The upper run of a slope mower's rubber track sags unless two rollers hold it up at mid-span. Both turn on one fixed cross axle. Sizes are from the track's centre plane.

- Post: 50 mm square steel tube with 4 mm walls, centred on the datum. The axle passes through it, and the post will be bored to suit. The axle must never turn or shift in it.
- Rollers: one at each side, each on a 20 x 47 x 14 ball bearing that lies from 41 to 55 mm. The inner ring, 28.6 mm outside, stands still.
- Each bearing must come off outward, with one spanner and a puller at most.
- Load: 45 N on the pair at rest. Allow ten times that for jolts.
- Mud and water all season.
- 600 a year.

The axle has to become one with the post, so I weld it in. That rules out free-cutting steel, which tends to crack at a weld; S235 welds well and the load is small. A jolt puts 225 N on each bearing, 23 mm outside the post: 5.2 N m, under 4 MPa in a 25 mm bar.

The middle is 25 mm thick and 82 mm long, which puts a shoulder behind each bearing and stays below the inner ring's 28.6 mm. The ends are 20.01 mm for a light press fit and 14 mm long, as wide as the ring.

Each end is tapped M12, 28 mm deep. A flanged bolt there keeps the ring on and comes out with one spanner. The thread leaves 4 mm of wall under the bearing. Chamfers of 0.5 mm lead the rings on. All of it is plain turning and tapping.

CAD program (CadQuery, mm):

```python
"""Carrier axle."""

import math
import cadquery as cq

BEARING_BORE = 20
BEARING_W = 14
BEARING_SHAFT = BEARING_BORE + 0.01
AXLE_D = 25
LEAD = 0.5
ROLLER_Y = 33
ROLLER_LIP = 8
ROLLER_THREAD, ROLLER_THREAD_L = 12, 28
CARRIER_HALF = ROLLER_Y + ROLLER_LIP + BEARING_W
COARSE = {3: 0.5, 4: 0.7, 5: 0.8, 6: 1, 8: 1.25, 10: 1.5, 12: 1.75, 16: 2, 20: 2.5}  # thread pitches


def blind_thread(d, deep):
    """The room of a tapped blind hole that runs down from z = 0, with its core hole and drill point."""
    core, floor = (d - COARSE[d]) / 2, deep + 4 * COARSE[d]
    return (
        cq.Workplane("XZ")
        .polyline([(0, 0), (d / 2 + LEAD, 0), (d / 2, -LEAD), (d / 2, -deep), (core, -deep), (core, -floor),
                   (0, -floor - core * math.tan(math.radians(20)))])
        .close()
        .revolve(360, (0, 0), (0, 1))
    )


def axle(seat, half, shoulder, thread, thread_l):
    room = blind_thread(thread, thread_l).translate((0, 0, half))
    return (
        cq.Workplane("XY")
        .circle(seat / 2)
        .extrude(half, both=True)
        .faces("|Z")
        .edges()
        .chamfer(LEAD)
        .union(cq.Workplane("XY").circle(AXLE_D / 2).extrude(shoulder, both=True))
        .cut(room)
        .cut(room.mirror("XY"))
    )


result = axle(BEARING_SHAFT, CARRIER_HALF, CARRIER_HALF - BEARING_W, ROLLER_THREAD, ROLLER_THREAD_L)
```
